Two uprights face each other across a scanning fixture, and a casting stands between them on two pegs. Design the arm that carries one peg; the same part should fit both uprights. Datum is the upright's centre line and the level on which the peg's collar sits. The upright is 60 mm wide. In its rear face it has M6 threads 18 mm to each side, at 11 and 39 mm below the datum level, and holes for 6 mm dowels 18 mm to each side at 25 mm below, which are reamed together with the arm's once the peg has been set in its place. The peg stands 73 mm from the centre line toward the other upright, and 10 mm behind the upright's face. It has an 8 mm shank, 13 mm long, a 14 mm collar, and must not turn. The load is 300 N downward: half of a 10 kg casting and half of a hand clamp's 500 N. The scanner should see as much of the casting as possible. 120 a year.

Seen from the front, the bracket should hide little, so only a slim arm reaches inward. It is 14 mm high, just more than the peg's shank, and 20 mm thick, which puts the peg in the middle. At the start of the 6 mm fillet the lever is 37 mm: 300 x 37 / (20 x 14² / 6) = 17 MPa, low for 6061-T6.

Behind the arm, a block of 60 x 50 mm covers the upright's width and takes four M6 screws and two dowels. The screws clamp, and the dowels bring the peg back to its place after the bracket has been off.

The peg is pressed into an 8 mm hole. A 3 mm cross hole from the arm's end takes a pin that stops it turning.

I mill the outline from plate. Everything is symmetrical about mid-thickness, so the bracket turned round fits the other upright.

The part in build123d (millimetres):

```python
"""Rest bracket. Lying flat: x runs from midway between the uprights toward this one, y up, and z = 0 is mid-thickness.
The upright's centre line is at x = 210, and the peg's collar sits at y = 258."""

from types import SimpleNamespace as Sizes
from build123d import *

CLEAR = {2: 2.4, 3: 3.4, 4: 4.5, 5: 5.5, 6: 6.6, 8: 9, 10: 11, 12: 12.5, 16: 18}
UPRIGHT = (60, 30, 716)
UPRIGHT_X = 210
REST = Sizes(top=258, high=50, arm=14, reach=128, thick=20, pin_x=137, pin=14, pin_h=11, peg=8, screws=(36, 28))
PEG_PIN = (3, 12)  # through the arm's end into the shank; it stops the peg turning
FRAME_PIN = (6, 30)
DOWN = (Align.CENTER, Align.CENTER, Align.MAX)
FLIP = Rot(180, 0, 0)


def corners(across, along):
    return [(sx * across / 2, sy * along / 2) for sx in (-1, 1) for sy in (-1, 1)]


def pair(x):
    return [(-x, 0), (x, 0)]


def on_face(spots, z, under=False):
    """Places on a level face; their z points out of it."""
    return [Pos(x, y, z) * (FLIP if under else Rot()) for x, y in spots]


def facing(origin, out, across=None):
    return Plane(origin=origin, z_dir=out, x_dir=across).location


def outline(points, plane=Plane.XY, radius=0):
    with BuildSketch(plane) as sketch:
        with BuildLine():
            Polyline(points, close=True)
        make_face()
        if radius:
            fillet(vertices(), radius)
    return sketch.sketch


def drilled(places, diameter, depth):
    with Locations(*places):
        Cylinder(diameter / 2, depth, align=DOWN, mode=Mode.SUBTRACT)


def around(centre, spots):
    return [(centre[0] + x, centre[1] + y) for x, y in spots]


REST_SCREWS = around((0, REST.top - REST.high / 2), corners(*REST.screws))  # across from the upright's centre line, and up from y = 0
REST_DOWELS = around((0, REST.top - REST.high / 2), pair(REST.screws[0] / 2))

inner, outer = UPRIGHT_X - UPRIGHT[0] / 2, UPRIGHT_X + UPRIGHT[0] / 2
low, under = REST.top - REST.high, REST.top - REST.arm
with BuildPart() as bracket:
    with BuildSketch():
        add(outline([(REST.reach, REST.top), (REST.reach, under), (inner, under), (inner, low), (outer, low), (outer, REST.top)]))
        fillet(vertices().sort_by_distance((inner, under, 0))[0], 6)
    extrude(amount=REST.thick / 2, both=True)
    drilled(on_face(around((UPRIGHT_X, 0), REST_SCREWS), REST.thick / 2), CLEAR[6], REST.thick)
    drilled(on_face(around((UPRIGHT_X, 0), REST_DOWELS), REST.thick / 2), FRAME_PIN[0], REST.thick)
    drilled([facing((REST.pin_x, REST.top, 0), (0, 1, 0))], REST.peg, REST.arm)
    drilled([facing((REST.reach, REST.top - REST.arm / 2, 0), (-1, 0, 0))], PEG_PIN[0], REST.pin_x - REST.reach)

result = bracket.part
```
